We need the inner tube of a rinse station. A probe 2 mm across dips into it and pumps rinse liquid, which has to rise round the probe, wet its lower 60 mm and spill over the tube's top.

The tube stands upright in a plastic well and is held by its own tight fit. Measured from the bottom of the well's blind socket, the socket is 5.92 mm across and grips for about 12 mm. Above that the well opens to 11 mm, where the overflow runs down to a drain, and its mouth is at 73 mm. The probe's tip stops 5 mm above the socket's bottom, and its position can be off by a millimetre.

Liquids are water, buffers and common solvents. Nothing may corrode or carry over into the next sample. The yearly number is 400.

The length follows from the wash: 60 mm of probe plus 5 mm under its tip makes 65 mm. The top then ends 8 mm below the well's mouth, so the overflow stays inside.

Standard 6 by 0.5 mm tube suits both ends of the job. Outside, it is 0.08 mm larger than the socket and holds by that squeeze alone. Ordinary stock may be 0.1 mm under or over size, though, and the thinnest would stand loose, so each length is measured before it is sawn, and only 5.97 to 6.05 mm is used. Inside, 5 mm leaves 1.5 mm all round the probe, more than its position can be off. The tube holds only about 1.3 ml, so each rinse renews the liquid quickly.

316 stainless steel takes buffers and solvents without a coating that could wear off. The part is just a length sawn square from stock: a level rim lets the liquid spill evenly, and the blind socket closes the lower end. Both ends are deburred, and the lower one's outer edge is broken by about 0.1 mm, or it would shave the socket that has to grip it.

The model, in FreeCAD:

```python
"""Shallow standpipe. Washes 60 mm of the probe

z = 0 is the well's foot, 93 mm below the bottom of its socket, where the tube starts.
"""

import FreeCAD as App
import Part
from FreeCAD import Vector

DRAIN_Z = (45, 110)
SUMP = 3
STANDPIPE_D = 6
STANDPIPE_WALL = 0.5
STANDPIPE_IN = 14
STANDPIPE_TOP = 158
STANDPIPE_FOOT = [z - SUMP - STANDPIPE_IN for z in DRAIN_Z]

foot = STANDPIPE_FOOT[1]

base = Vector(0, 0, foot)
length = STANDPIPE_TOP - foot
pipe = Part.makeCylinder(STANDPIPE_D / 2, length, base)
bore = Part.makeCylinder(STANDPIPE_D / 2 - STANDPIPE_WALL, length, base)

result = pipe.cut(bore)
Part.show(result)
```
